- Job: the base of a powered hand exoskeleton on the back of a right hand. It carries four finger brackets and the wrist strap.
- Datum: the wrist strap's M3 screw, at wrist level. X runs to the fingertips, Y to the index finger.
- Each bracket is 16 mm wide, with a flat floor and two captive M3 threads 10 mm apart. Rear threads (x, y): little (49, −21), ring (52, 3), middle (58, 27), index (51, 51).
- The floors stand 6.5, 18.5, 18.5 and 9.5 mm above the wrist part.
- The strap is 25 mm wide. The wrist is about 60 mm wide.
- Foam pads are glued underneath; no fastening may stand proud there. M3 countersunk heads are 6.7 mm across and 1.9 mm high.
- Each finger's opening torque, up to 3.3 N m, presses this part on the knuckles and lifts its wrist end. Each bracket is also screwed to a forearm bar. The four bars run back to a cuff, whose own strap, 110 mm behind the wrist strap, helps to hold the torque.
- Worn, so light. Five a year.

Three different floor heights over one wrist suggest a single sheet with separate tongues. I take 2 mm 5052, which folds without cracking, laser-cut and bent on the brake. Ring and middle share a height, so they share a tongue; little and index have their own. Slits 6 mm wide between the tongues let each fold at its own place. All climb at 35° with 2.5 mm inner radii, so only the length of the ramp differs.

The screws go in from the skin side. A normal 3.2 mm hole under a 6.8 mm countersink would leave a 0.2 mm edge in this sheet. I open the holes to 4.2 mm, which leaves a 0.7 mm land. They are drilled after folding, so bend errors don't shift them.

The wrist part is 40 mm wide, narrower than the wrist, so the strap can turn down on both sides. Windows in the wrist part and ramp and a slot in the middle tongue save mass.

The ramp relies on the bars and the cuff. Four fingers together tip the frame about the knuckles with 13.2 N m, and the two straps hold it about 75 and 185 mm behind them. If both give alike, the wrist strap takes 13,200 × 75 / (75² + 185²) = 25 N. Up to 40 mm ahead of the strap, that bends the ramp with 1 N m. Even if the two 6 mm strips beside the ramp's window (8 mm³) took it all, they would see 125 MPa; 5052-H32 yields at about 190. With the cuff's strap open, the wrist strap would take 176 N and the ramp 7 N m. Shared by all three tongues (32 mm³), that is still 220 MPa, and the ramp would bend. So the cuff must be strapped on before any air goes in.

CAD program (build123d, mm):

```python
"""Hand plate. The origin lies under the wrist part, 15 to the index finger's side of the strap's screw.

X and Z in the constants count from the little finger's pivot, 72 ahead of that screw and 14 above the wrist part's top;
only FLOOR_Z, FLOOR_SCREWS and TONGUE_TIP count from each finger's own pivot.
"""

from math import cos, radians, sin
from build123d import *

FINGERS = ("little", "ring", "middle", "index")
EACH = range(len(FINGERS))
FINGER_PITCH = 24
FINGER_Y = [(f - 1.5) * FINGER_PITCH for f in EACH]
FINGER_X = (0, 3, 9, 2)
FINGER_RISE = (0, 12, 12, 3)
BAR_PITCH = 14
BAR_Y = [FINGER_Y[0] + f * BAR_PITCH for f in EACH]
ARM_Y = sum(BAR_Y) / len(BAR_Y)
SINK_D = 6.8
FLOOR_Z = -7.5
FLOOR_SCREWS = (-23, -13)
HAND_T, HAND_R, HAND_HOLE = 2, 2.5, 4.2  # its holes are wide, so that their countersinks leave a land
WRIST_Z, WRIST_X, WRIST_W = -14, -86, 40
RAMP_X, RAMP_ANGLE, RAMP_Y = -55, 35, (-42, 32)
RAMP_WINDOW, WRIST_WINDOW, WRIST_WINDOW_Y = (20, 30), (20, 11), 11
MIDDLE_SLOT, MIDDLE_SLOT_X = (24, 8), -12
TONGUES, TONGUE_TIP, TONGUE_SLIT = ((0,), (1, 2), (3,)), 3, 6
STRAP_W = 25
WRIST_STRAP_X = -72


def cornered(corners):
    """The outline through corners (x, y) or (x, y, radius)."""
    with BuildSketch() as outline:
        Polygon(*[corner[:2] for corner in corners], align=None)
        for x, y, radius in [corner for corner in corners if len(corner) == 3]:
            fillet(outline.vertices().sort_by_distance((x, y, 0))[0], radius)
    return Sketch([face if face.normal_at().Z > 0 else -face for face in outline.faces()])


def k_factor(radius, t):
    return 0.38 if radius <= t else 0.43 if radius <= 3 * t else 0.5


def bend_zones(steps, t, start=0):
    """(from, to, angle, radius) of each bend in the flat, for steps of (straight before it, angle, inner radius)."""
    zones = []
    for straight, angle, radius in steps:
        zones.append((start + straight, start + straight + radians(abs(angle)) * (radius + k_factor(radius, t) * t), angle, radius))
        start = zones[-1][1]
    return zones


def strip(blank, x, length, y=0, width=1000):
    return blank & Face.make_rect(length, width, Plane((x, y, 0)))


def folded(blank, t, ahead, behind=()):
    """The blank, t thick, bent at the zones ahead of x = 0 and behind it; a positive angle folds up."""
    with BuildPart() as sheet:
        for way, zones in ((1, ahead), (-1, behind)):
            place, start = Location(), 0
            for begin, end, angle, radius in [*zones, (1000, 1000, 0, 0)]:
                flat = strip(blank, way * (start + begin) / 2, begin - start)
                for face in flat.faces() if flat else []:
                    extrude(place * face, t, dir=Plane(place).z_dir)
                if angle:
                    across = strip(blank, way * (begin + end) / 2, (end - begin) / 2).bounding_box()
                    section = Face.make_rect(across.size.Y, t, Plane((way * begin, across.center().Y, t / 2), (0, 1, 0), (way, 0, 0)))
                    centre = Pos(way * begin, 0, t + radius if angle > 0 else -radius)
                    revolve(place * section, Axis((0, 0, 0), (0, -way * angle, 0)).located(place * centre), abs(angle))
                    place = place * centre * Rot(0, -way * angle, 0) * centre.inverse() * Pos(way * (begin - end), 0, 0)
                start = end
    return sheet.part


def tongue_bends(tongue):
    """Up the ramp and level again under the tongue's brackets. X counts from the wrist strap."""
    climb = FINGER_RISE[tongue[0]] + FLOOR_Z - WRIST_Z
    slant = (climb - (2 * HAND_R + HAND_T) * (1 - cos(radians(RAMP_ANGLE)))) / sin(radians(RAMP_ANGLE))
    return bend_zones([(RAMP_X - WRIST_STRAP_X, RAMP_ANGLE, HAND_R), (slant, -RAMP_ANGLE, HAND_R)], HAND_T)


def on_tongue(tongue, x):
    """Where a place x on the level part of a tongue lies in the flat."""
    (start, foot, _, _), (knee, level, _, _) = tongue_bends(tongue)
    run = (2 * HAND_R + HAND_T) * sin(radians(RAMP_ANGLE)) + (knee - foot) * cos(radians(RAMP_ANGLE))
    return level + x - WRIST_STRAP_X - start - run


def tongue_sides(tongue):
    half = (FINGER_PITCH - TONGUE_SLIT) / 2
    return FINGER_Y[tongue[0]] - half, FINGER_Y[tongue[-1]] + half


def hand_plate_blank():
    foot = tongue_bends(TONGUES[0])[0][1]
    rear, waist = WRIST_X - WRIST_STRAP_X, STRAP_W / 2 + 0.5
    near, far = ARM_Y - WRIST_W / 2, ARM_Y + WRIST_W / 2
    (a0, a1), (b0, b1), (c0, c1) = [tongue_sides(tongue) for tongue in TONGUES]
    a, ring, b, c = [on_tongue(tongue, FINGER_X[f] + TONGUE_TIP) for tongue in TONGUES for f in tongue]
    a_root, c_root = foot + 3, tongue_bends(TONGUES[2])[1][0] - 5
    with BuildSketch() as blank:
        add(cornered([(rear, near, 3), (waist, near, 1), (waist, RAMP_Y[0], 3), (foot + 1, RAMP_Y[0]), (foot + 6, a0), (a, a0, 4), (a, a1, 4),
                      (a_root, a1, 1.5), (a_root, b0, 1.5), (ring, b0, 4), (ring, 0, 2), (b, 0, 3), (b, b1, 4), (c_root, b1, 1.5), (c_root, c0, 1.5), (c, c0, 4),
                      (c, c1, 4), (c_root, c1, 6), (foot + 2, RAMP_Y[1]), (waist, RAMP_Y[1], 3), (waist, far, 1), (rear, far, 3)]))
        with Locations(((foot + tongue_bends(TONGUES[1])[1][0]) / 2, 0)):
            RectangleRounded(*RAMP_WINDOW, 5, mode=Mode.SUBTRACT)
        with Locations((0, ARM_Y - WRIST_WINDOW_Y), (0, ARM_Y + WRIST_WINDOW_Y)):
            RectangleRounded(*WRIST_WINDOW, 3, mode=Mode.SUBTRACT)
        with Locations((on_tongue(TONGUES[1], MIDDLE_SLOT_X), 0)):
            SlotOverall(*MIDDLE_SLOT, mode=Mode.SUBTRACT)
    return blank.sketch


HAND_PLATE_HOLES = [(0, ARM_Y, 0)] + [(FINGER_X[f] + x - WRIST_STRAP_X, FINGER_Y[f], FINGER_RISE[f] + FLOOR_Z - WRIST_Z) for f in EACH for x in FLOOR_SCREWS]

with BuildPart() as plate:
    for tongue in TONGUES:
        lane = strip(hand_plate_blank(), 0, 300, sum(tongue_sides(tongue)) / 2, len(tongue) * FINGER_PITCH)
        add(folded(lane, HAND_T, tongue_bends(tongue)))
    with Locations(*[Pos(*spot) * Rot(180, 0, 0) for spot in HAND_PLATE_HOLES]):
        CounterSinkHole(HAND_HOLE / 2, SINK_D / 2, counter_sink_angle=90)

result = plate.part
```
